- Carries a reading lamp's shade on its wrist joint, and houses the switch.
- Datum: the wrist's axis (M5 screw, 325 N) and its friction face.
- The screw presses on the joint's outer side through a nylon disc, Ø26 × 9, which needs room beside the neck.
- The face rubs on a nylon plate at radius 12.2 to 13.9. Two pegs on the plate, 4 mm high, radius 4.4 to 11.1, stand 146° apart; the neck must stop on them after 110°.
- Two 1.2 mm leads arrive through the plate.
- Toggle: M6 bush 13 mm long with an 8 mm nut, body 13.2 × 7.9, 14 mm deep with its tags. It must go in already wired.
- A half-round cover, Ø22, closes the side toward the arm, starting 14.6 mm from the pivot. One M3 screw holds it, 40 mm from the pivot.
- The shade is clamped on the far end by an M10 × 1 tube, and must not rotate on it.
- A hand may put 2.6 N m on the stops.
- 50,000 a year; it shows beside chromed arms.

Joint, switch housing and shade mount in one piece call for a die casting: zinc, chromed, with a slide for the nose.

- The wrist end is a hollow drum, Ø28 × 9.5. A 36° block left in it meets the pegs: 146 − 36 = 110°. A channel takes the leads on into the neck.
- The body is half a barrel, Ø22 with 2 mm walls, open toward the cover. The switch's boss, 27 mm from the pivot, is split in the same plane, so the wired toggle is laid in sideways and the cover closes round its bush.
- A boss at 40 mm is tapped M3 for the cover.
- The last 10 mm are a full round nose, tapped M10 × 1. Its end, 60 mm from the pivot, is the shade's seat.
- A pip on that face, Ø2.4 × 1.8 and 8.8 mm off centre, enters the shade and keeps it from turning.

The model, in FreeCAD:

```python
"""Neck."""

import FreeCAD as App
import Part
from FreeCAD import Vector
from math import cos, radians, sin, tan

DRAFT = 1.5
CORE_DRAFT = 2
DRUM_R = 14
DRUM_H = 9.5
DRUM_FLOOR = 2.5
CAVITY_R, BOSS_R = 11.5, 4
BLOCK_ANGLE = 36
RING_R = 12
RELIEF_R = RING_R + 0.2
RELIEF = 0.4
LEAD_HOLE, LEAD_R = 4, (CAVITY_R + BOSS_R) / 2
PIVOT_HOLE = 5.2
DISC_D = 26
DISC_H = 9
NECK_D, NECK_L = 22, 60
NECK_WALL, NOSE_L, NECK_GAP = 2, 10, 0.6
SWITCH_X, SWITCH_BOSS_D, SWITCH_BOSS = 27, 11, 15
SWITCH_SEAT, SWITCH_HOLE = 7.8, 6.2
COVER_SCREW_X = 40
COVER_THREAD = 7
NIPPLE_D = 10
PIP_D = 2.4
PIP_H = 1.8
PIP_R = 8.8

O = Vector(0, 0, 0)
X = Vector(1, 0, 0)
Z = Vector(0, 0, 1)


def polar(r, angle):
    return Vector(r * cos(radians(angle)), r * sin(radians(angle)), 0)


def rod(diameter, start, end):
    way = Vector(*end) - Vector(*start)
    return Part.makeCylinder(diameter / 2, way.Length, Vector(*start), way)


def barrel(radius, start, end):
    """A cylinder along x, with its seam at the bottom."""
    return rod(2 * radius, (start, 0, 0), (end, 0, 0)).rotated(O, X, 180)


def drafted_box(x1, x2, y1, y2, height, draft):
    """A box on z = 0 whose four sides lean inward."""
    inset = height * tan(radians(draft))
    wedge = Part.makeWedge(
        x1, 0, -y2, -y2 + inset, x1 + inset,
        x2, height, -y1, -y1 - inset, x2 - inset,
    )
    return wedge.rotated(O, X, 90)


def fillet_top(shape, height, radius):
    return shape.makeFillet(radius, [e for e in shape.Edges if e.BoundBox.ZMin > height - 0.1])


def drum(radius, height):
    body = Part.makeCone(radius, radius - height * tan(radians(DRAFT)), height)
    return fillet_top(body, height, 0.8)


def screw_way(height):
    """The pivot screw's hole, and the relief that leaves the load to the rim."""
    points = [(0, 0), (RELIEF_R, 0), (RELIEF_R, RELIEF), (PIVOT_HOLE / 2 + height * sin(radians(1)), RELIEF), (PIVOT_HOLE / 2, height), (0, height), (0, 0)]
    profile = Part.Face(Part.makePolygon([Vector(x, 0, z) for x, z in points]))
    return profile.revolve(O, Z, 360)


def drum_hollow(height):
    """Room for leads and pegs round the screw's boss, which leaves the rim to rub and a block to stop on."""
    end = 180 - BLOCK_ANGLE / 2
    depth = height - DRUM_FLOOR
    inset = depth * tan(radians(CORE_DRAFT))
    # both seams lie inside the block
    cavity = Part.makeCone(CAVITY_R, CAVITY_R - inset, depth).rotated(O, Z, 180)
    boss = Part.makeCone(BOSS_R, BOSS_R + inset, depth).rotated(O, Z, 180)
    # leaning the block along x gives both its sides their draft
    block = Part.Face(
        Part.makePolygon([O, polar(2 * CAVITY_R, end), polar(2 * CAVITY_R, -end), O])
    ).extrude(Vector(inset / sin(radians(BLOCK_ANGLE / 2)), 0, depth))
    hollow = cavity.cut(boss).cut(block)
    return fillet_top(hollow, depth, 0.6).fuse(screw_way(height))


def disc_room():
    room = Part.makeCone(DISC_D / 2 + 0.3, DISC_D / 2 + 0.6, DISC_H, Vector(0, 0, DRUM_H))
    return room.rotated(O, Z, 180)


def half_barrel(radius, start, end, top, corner=0):
    """Half a cylinder along x over z = 0, with draft on its ends and on a flat at y = -top."""
    half = drafted_box(start, end, -top, radius + 1, radius + 1, DRAFT).common(
        barrel(radius, start - 1, end + 1)
    )
    if corner:
        edges = [e for e in half.Edges if e.BoundBox.XLength < 1 and e.BoundBox.ZMax > 0.1]
        half = half.makeFillet(corner, edges)
    return half


def neck_half(body, hollow_end, boss_d):
    """One side of the neck, with half of the switch's boss toward -y and a boss for the cover's screw."""
    r = NECK_D / 2
    switch_boss = (
        half_barrel(SWITCH_BOSS_D / 2, 0, SWITCH_BOSS, SWITCH_BOSS_D)
        .rotated(O, Z, -90)
        .translated(Vector(SWITCH_X, 0, 0))
    )
    return (
        body
        .fuse(switch_boss)
        .cut(half_barrel(r - NECK_WALL, DRUM_R + NECK_GAP + NECK_WALL, hollow_end, SWITCH_SEAT + 0.1, 0.6))
        .cut(rod(SWITCH_HOLE, (SWITCH_X, 0, 0), (SWITCH_X, -NECK_D, 0)))
        .fuse(Part.makeCone(boss_d / 2, boss_d / 2 + 0.3, r - NECK_WALL + 0.3, Vector(COVER_SCREW_X, 0, 0)))
    )


def neck_casting():
    r, nose = NECK_D / 2, NECK_L - NOSE_L
    # only the nose is whole; the rest ends at z = 0
    low = r + 1
    points = [(0, 0), (nose, 0), (nose + low * tan(radians(DRAFT)), -low), (0, -low), (0, 0)]
    open_side = Part.Face(
        Part.makePolygon([Vector(x, -low, z) for x, z in points])
    ).extrude(Vector(0, 2 * low, 0))
    body = barrel(r, BOSS_R, NECK_L).cut(open_side)
    pip = Part.makeCone(PIP_D / 2, PIP_D / 2 - 0.1, PIP_H, Vector(NECK_L, PIP_R, 0), X)
    # the leads' way out of the drum
    lead_way = drafted_box(
        LEAD_R, 2 * DRUM_R - LEAD_R, -LEAD_HOLE / 2, LEAD_HOLE / 2, LEAD_HOLE + 1, CORE_DRAFT
    )
    return (
        neck_half(body, nose, 6.5)
        .fuse(pip)
        .fuse(drum(DRUM_R, DRUM_H))
        .cut(disc_room())
        .cut(drum_hollow(DRUM_H))
        .cut(lead_way)
    )


neck = (
    neck_casting()
    .cut(rod(NIPPLE_D, (NECK_L - NOSE_L - 1, 0, 0), (NECK_L, 0, 0)))  # M10x1
    .cut(rod(3, (COVER_SCREW_X, 0, 0), (COVER_SCREW_X, 0, COVER_THREAD)))  # M3
    .removeSplitter()
)

result = neck
Part.show(result)
```
